Part to design: the carrier of a router's spindle motor. Datum: the spindle's axis, at the top face of a plastic bracket; x toward the motor, y to the rear.

- The bracket's top spans x = 46.5 to 86, y = 24.5 to 37.5, with M3 nuts below at (53, 31) and (76, 31). Its end face at x = 86 is 15 mm high.
- The motor, 35 mm across, hangs at (70, 5) with its 5 mm shaft upward. It has M3 threads 25 mm apart along x and 19 mm apart along y.
- The motor's fan draws air through four 5 mm holes in its base, 11 mm from the shaft's axis and midway between the threads. The base lies against this part.
- A belt, 14 mm above the bracket, pulls toward the spindle with 21 N more on one run than on the other. It needs 3 mm of adjustment that can't slip back.
- A thermostat, 7 x 13 mm, is glued underneath at (50, 17.5) and must follow the motor's temperature.
- 20 a year.

The thermostat must feel the motor's heat and the plastic bracket should be spared it, so the part should conduct and shed heat. I cut it by laser from 3 mm 5052 aluminium, which also bends well.

The plate lies on the bracket and ends in a 35 mm disc over the motor. The disc has a 9 mm hole for the shaft, four screw holes and four 6 mm vents for the fan.

Two slots are long enough for the 3 mm of travel. Friction alone could let the belt creep, so a tab is bent down past the bracket's end, with a 3 mm inner radius. An M3 jack screw in it, 10 mm below the bracket's top, pushes on the end face and holds the tension. The tab stands 5 mm off that face.

The plate moves 1.5 mm either way from the slots' middle. A bend that starts right at the bracket's end would ride up on the bracket's top edge as soon as the plate moves toward the spindle, and only 1.5 mm of the 3 mm could be used. So the bend starts 2 mm farther out, at x = 88, and stays at least 0.5 mm clear of that edge.

The jack screw is 12 mm long. At the far end of the travel it spans a gap of 6.5 mm, the 3 mm tab and a 2.4 mm lock nut, 11.9 mm in all.

Beside the tab the plate's straight edge stops 3 mm short of the bend line, so the bend ends in free air and doesn't tear.

CAD program (FreeCAD, mm):

```python
"""Motor mount. The bracket's top, the brief's zero height, lies at z = 72 here."""

import math
import FreeCAD as App
import Part
from FreeCAD import Vector

CLEAR_M3 = 3.4
SCREW_Y = 6
SPINDLE_Y = -21
BLOCK_R = 10.5
GUIDE_Y = SCREW_Y - SPINDLE_Y
PAD_X = (46.5, 86)
PAD_Y = (24.5, GUIDE_Y + BLOCK_R)
MOUNT_Z = 72
MOUNT_T = 3
MOUNT_BEND_R = 3
MOUNT_BEND_X = PAD_X[1] + 2  # the bend clears the bracket's top edge over the whole travel
MOUNT_FRONT = 8
MOUNT_TRAVEL = 3
TAB_Z = 57
JACK_Z = 62
MOUNT_SCREWS = [(x, sum(PAD_Y) / 2) for x in (53, 76)]
VENT_D = 6
VENT_R = 11
OUTRUNNER_AT = (70, 5)
OUTRUNNER_D = 35
OUTRUNNER_SCREWS = [(-12.5, 0), (12.5, 0), (0, -9.5), (0, 9.5)]  # the 19 and 25 mm pattern of 35 mm outrunners
X = Vector(1, 0, 0)
Z = Vector(0, 0, 1)


def polar(r, degrees):
    return r * math.cos(math.radians(degrees)), r * math.sin(math.radians(degrees))


def disc(x, y, r):
    return Part.Face(Part.Wire(Part.makeCircle(r, Vector(x, y, MOUNT_Z), Z)))


def slot(x, y, travel, d):
    a, r = travel / 2, d / 2

    def at(dx, dy):
        return Vector(x + dx, y + dy, MOUNT_Z)

    return Part.Face(Part.Wire([
        Part.LineSegment(at(-a, -r), at(a, -r)).toShape(),
        Part.Arc(at(a, -r), at(a + r, 0), at(a, r)).toShape(),
        Part.LineSegment(at(a, r), at(-a, r)).toShape(),
        Part.Arc(at(-a, r), at(-a - r, 0), at(-a, -r)).toShape(),
    ]))


VENTS = [polar(VENT_R, 45 + 90 * k) for k in range(4)]
TAB_X = MOUNT_BEND_X + MOUNT_BEND_R + MOUNT_T
JACK_AT = Vector(TAB_X, sum(PAD_Y) / 2, JACK_Z)


def mount_outline(end):
    """The motor mount in the flat, with its tab as far as that x."""
    neck = MOUNT_BEND_X - MOUNT_T
    cx, cy = OUTRUNNER_AT
    r = OUTRUNNER_D / 2
    # where the outrunner's round meets the front edge and the neck
    front_end = Vector(cx - math.sqrt(r**2 - (MOUNT_FRONT - cy)**2), MOUNT_FRONT, MOUNT_Z)
    neck_end = Vector(neck, cy + math.sqrt(r**2 - (neck - cx)**2), MOUNT_Z)
    around = Part.Arc(front_end, Vector(cx, cy - r, MOUNT_Z), neck_end).toShape()
    corners = [(neck, PAD_Y[0]), (end, PAD_Y[0]), (end, PAD_Y[1]), (PAD_X[0], PAD_Y[1]), (PAD_X[0], MOUNT_FRONT)]
    sides = Part.makePolygon([neck_end] + [Vector(x, y, MOUNT_Z) for x, y in corners] + [front_end])
    plate = Part.Face(Part.Wire([around] + sides.Edges))

    openings = [disc(cx, cy, 4.5)]
    openings += [disc(cx + x, cy + y, VENT_D / 2) for x, y in VENTS]
    openings += [disc(cx + x, cy + y, CLEAR_M3 / 2) for x, y in OUTRUNNER_SCREWS]
    openings += [slot(x, y, MOUNT_TRAVEL, CLEAR_M3) for x, y in MOUNT_SCREWS]
    return plate.cut(openings).Faces[0]


def make_motor_mount():
    """The outrunner hangs from it, breathes through it and sheds heat into it. A jack screw in its tab tensions the belt, and keeps it so."""
    knee = (MOUNT_BEND_X, MOUNT_Z - MOUNT_BEND_R)
    plate = mount_outline(MOUNT_BEND_X).extrude(Z * MOUNT_T)
    corners = [
        e for e in plate.Edges
        if abs(e.CenterOfMass.x - PAD_X[0]) < 0.01 and abs(e.CenterOfMass.z - MOUNT_Z - MOUNT_T / 2) < 0.01
    ]
    plate = plate.makeFillet(2, corners)

    def at(dx, dz):
        return Vector(knee[0] + dx, PAD_Y[0], knee[1] + dz)

    inner = MOUNT_BEND_R
    outer = MOUNT_BEND_R + MOUNT_T
    drop = TAB_Z - knee[1]
    bend = Part.Wire([
        Part.Arc(at(0, outer), at(*polar(outer, 45)), at(outer, 0)).toShape(),
        Part.LineSegment(at(outer, 0), at(outer, drop)).toShape(),
        Part.LineSegment(at(outer, drop), at(inner, drop)).toShape(),
        Part.LineSegment(at(inner, drop), at(inner, 0)).toShape(),
        Part.Arc(at(inner, 0), at(*polar(inner, 45)), at(0, inner)).toShape(),
        Part.LineSegment(at(0, inner), at(0, outer)).toShape(),
    ])
    tab = Part.Face(bend).extrude(Vector(0, PAD_Y[1] - PAD_Y[0], 0))
    tab = tab.cut(Part.makeCylinder(3 / 2, MOUNT_T, JACK_AT, -X))
    return plate.fuse(tab).removeSplitter()


result = make_motor_mount()
Part.show(result)
```
